Needed 50,000 times a year, this piece covers the cut end of a headset's spring wire, where it presses on the skin in front of the ear with up to 0.9 N. The wire is 1.4 mm thick, or nearly 1.5 mm with its paint, and its last 15.5 mm are straight and free to be covered. Wearers sweat, and put the headset on and off daily at 0 to 40 °C, so the piece must neither scratch nor slip off.

A cut wire needs a soft, blunt end, so the cap is moulded in TPU. It is 20 mm long and swallows all 15.5 mm of straight wire, which leaves 4.5 mm of solid plastic ahead of the cut. The outside tapers from 3.3 to 2.9 mm, and the tip is rounded almost to a dome.

The bore narrows from 1.65 mm at the mouth to 1.5 mm at its floor. The painted wire therefore enters easily, is centred at the end, and leaves room for glue along the way. The same taper frees the core pin. The wall is 0.7 mm or more everywhere. The price of the long grip is a core pin ten times as long as it is thick, which must be kept from bending in the mould.

The part in CadQuery (millimetres):

```python
"""End cap."""

import cadquery as cq

WIRE_D = 1.4
CAP_D, CAP_TIP_D, CAP_L = 3.3, 2.9, 20
CAP_GRIP = 15.5
GLUE = 0.2  # play of glued seats, on the diameter

bore = (
    cq.Workplane("XZ")
    .polyline([
        (0, 0),
        ((WIRE_D + 1.25 * GLUE) / 2, 0),
        ((WIRE_D + GLUE / 2) / 2, CAP_GRIP),
        (0, CAP_GRIP),
    ])
    .close()
    .revolve(360, (0, 0, 0), (0, 1, 0))
)

cap = (
    cq.Workplane("XZ")
    .polyline([(0, 0), (CAP_D / 2, 0), (CAP_TIP_D / 2, CAP_L), (0, CAP_L)])
    .close()
    .revolve(360, (0, 0, 0), (0, 1, 0))
    .faces(">Z")
    .edges()
    .fillet(CAP_TIP_D / 2 - 0.1)
    .cut(bore)
)

result = cap
```
